This frame forms the top of a toy robot's head. It holds the solar panel and two electrical terminals. Sizes are from the axis through the ears, on the head's centre line.

- Panel: board 35 wide, 40 long, 1 mm thick, cut to 0.2 mm, centred 4.5 ahead, top face 8.2 up. A clear block 32 × 37 stands 2.6 mm above it. A pad pushes it up from below.
- Shell: 36 wide, closes from below at 7.0 up. A pin on the ear axis enters each side from outside, through a 3 mm hole, and locks shell and frame. The shell's brow ends 27 ahead; from it five clips, 1.4 wide, reach on under the frame's front edge, one in the middle and the others at 10 and 16.4 to each side. At the back, a bed 5 wide lies under the middle of each terminal, its top at 7.0 up, and takes the push on the lead's pin.
- Terminals: coil springs lying crosswise, 3.2 across, 13 long when fitted, centred 14.5 to each side, 21.7 back, 8.6 up. The child pushes a lead's pin into the middle of each coil from above, and it grips with about 6 N.

Panel and terminals go in from below. Needed: 200,000 a year.

Since panel and terminals enter from below, the frame is a rim with ledges on top and openings underneath. It is injection moulded in ABS.

- **Panel seat:** 35.6 × 40.6 mm, 0.3 mm free on each side for the board's cutting tolerance. The opening above is 32.8 × 37.8 mm, so a ledge 1 mm thick holds the board by 1.1 mm all round and clears the block by 0.4 mm.
- **Terminals:** each spring lies in a slot 3.3 mm wide and 13.2 mm long inside two barrels of 6.8 mm. The barrels stand 5.4 mm apart, which leaves the middle coils open to the lead's pin and holds the ends. The slots are open below, so the frame can't take the push on the pin; the shell's beds do, with 0.2 mm free to the barrel on each side.
- **Lock:** a cheek about 1.4 mm thick hangs outside each wall of the shell, with a 3 mm hole on the ear axis. The two pins then hold the frame down, and the shell's rim, which meets its underside at 7.0 up, keeps it from tipping about them.
- **Moulding:** parted through the barrels' centre line. Slides at the sides form the ear holes and the cups in the barrels' ends.

A row of knuckles runs along the front edge. The shell's clips stand in gaps of 1.8 mm between them, 0.2 mm free on each side.

The model, in CadQuery:

```python
"""Head frame."""

import cadquery as cq

DRAFT = 0.7
HOLE = 3
PLAY = 0.2
LEAD_IN = 0.4
FRAME_X, FRAME_FRONT, FRAME_BACK, RIM_W, FRAME_TOP = 19.5, -30, 19.6, 7, 9.2
SHELL_X = 18
BROW_V = -27
PANEL_W, PANEL_L, PANEL_V, PANEL_BOARD, PANEL_LEDGE = 35, 40, -4.5, 1, 1.5
PANEL_ROOM, DOME_ROOM, PANEL_BACK = 0.3, 0.4, RIM_W + PLAY  # the board is cut to 0.2 and rolled to 0.1, and its resin is poured
BARREL, BARREL_D, BARRELS, BARREL_CUP, DIMPLE = (21.7, 8.6), 6.8, [(6.6, 11.8), (17.2, 23)], 4.2, 1.2
SPRING_D = 3.2
SPRING_L = 13
TERMINAL_X = 14.5
KNUCKLES = [(0.9, 4.6), (5.6, 9.1), (10.9, 15.5), (17.3, 19.4)]
KNUCKLE_NOTCH = 2.8


def oblong(x0, x1, y0, y1, corner=0):
    sketch = cq.Sketch().push([((x0 + x1) / 2, (y0 + y1) / 2)]).rect(abs(x1 - x0), abs(y1 - y0)).reset()
    if corner:
        sketch = sketch.vertices().fillet(corner).reset()
    return sketch


def rise(sketch, z0, z1, draft=DRAFT):
    """Extrudes a sketch from height z0 to z1; the draft narrows it on the way."""
    return cq.Workplane("XY", origin=(0, 0, z0)).placeSketch(sketch).extrude(z1 - z0, taper=draft)


def slab(sketch, low, parting, high):
    """Extrudes a sketch both ways from the mould's parting, with draft."""
    return rise(sketch, parting, high).union(rise(sketch, parting, low))


def spring_slot(way):
    """The room for a spring terminal, open from below."""
    v, w = BARREL
    r = SPRING_D / 2 + 0.05
    length = SPRING_L + 0.18
    x0 = way * TERMINAL_X - length / 2
    return (
        cq.Workplane("YZ", origin=(x0, 0, 0))
        .moveTo(v - r, w)
        .threePointArc((v, w + r), (v + r, w))
        .lineTo(v + r + 0.1, w - 5)
        .lineTo(v - r - 0.1, w - 5)
        .close()
        .extrude(length)
        .intersect(rise(oblong(x0, x0 + length, v - 3, v + 3), w - 5, w + 2))
    )


def panel_outline(grow=0):
    return oblong(-PANEL_W / 2 - grow, PANEL_W / 2 + grow, PANEL_V - PANEL_L / 2 - grow, PANEL_V + PANEL_L / 2 + grow, 1.5)


v, w = BARREL
cheek = (
    cq.Workplane("YZ", origin=(-FRAME_X, 0, 0))
    .polyline([(-26, RIM_W), (-25, 5.3), (-17.7, 4.3), (-14.5, -2.4), (-8, -2.4), (-3, -3.6), (3, -3.6), (11.5, 1.5), (16, RIM_W)])
    .close()
    .extrude(2 * FRAME_X)
)

frame = slab(oblong(-FRAME_X, FRAME_X, FRAME_FRONT, FRAME_BACK, 1.5), RIM_W, w, FRAME_TOP)
frame = frame.union(slab(oblong(-7.5, 7.5, FRAME_BACK - 1, v + 1.5), RIM_W, w, FRAME_TOP))
for way in (-1, 1):
    side = rise(oblong(way * (SHELL_X + 0.05), way * (FRAME_X - 0.03), -27, 17), RIM_W, -4, 0.6)
    frame = frame.union(side.intersect(cheek))

for way in (-1, 1):
    for x0, x1 in KNUCKLES:
        knuckle = rise(oblong(way * x0, way * x1, FRAME_FRONT + 0.4, BROW_V - PLAY), RIM_W - 2.4, RIM_W, 0)
        frame = frame.union(knuckle.edges("<Z and |X").fillet(1))
    notch = oblong(way * (KNUCKLE_NOTCH - 0.45), way * (KNUCKLE_NOTCH + 0.45), FRAME_FRONT, FRAME_FRONT + 1)
    frame = frame.cut(rise(notch, RIM_W - 2.4, RIM_W, 0))
    for x0, x1 in BARRELS:
        r = BARREL_D / 2
        barrel = (
            cq.Workplane("XY", origin=(0, v, w))
            .polyline([(way * x0, 0), (way * (x0 + 0.1), r - 0.5), (way * (x0 + 0.6), r), (way * (x1 - 0.6), r), (way * (x1 - 0.1), r - 0.5), (way * x1, 0)])
            .close()
            .revolve(360, (0, 0, 0), (1, 0, 0))
        )
        frame = frame.union(barrel)
    frame = frame.cut(spring_slot(way))
    for d, depth in ((BARREL_CUP, 0.5), (DIMPLE, 0.9)):
        frame = frame.cut(cq.Workplane("YZ", origin=(way * BARRELS[1][1], v, w)).circle(d / 2).extrude(-way * depth))

frame = frame.cut(rise(panel_outline(PANEL_ROOM), RIM_W, PANEL_BACK + PANEL_BOARD, 0))
frame = frame.cut(rise(panel_outline(DOME_ROOM - PANEL_LEDGE), RIM_W, FRAME_TOP, 0))
frame = frame.cut(cq.Workplane("YZ").circle(HOLE / 2).extrude(FRAME_X, both=True))
for way in (-1, 1):
    lead_in = cq.Solid.makeCone(
        HOLE / 2, HOLE / 2 + LEAD_IN, LEAD_IN, cq.Vector(way * (FRAME_X - LEAD_IN), 0, 0), cq.Vector(way, 0, 0)
    )
    frame = frame.cut(cq.Workplane(obj=lead_in))

result = frame
```
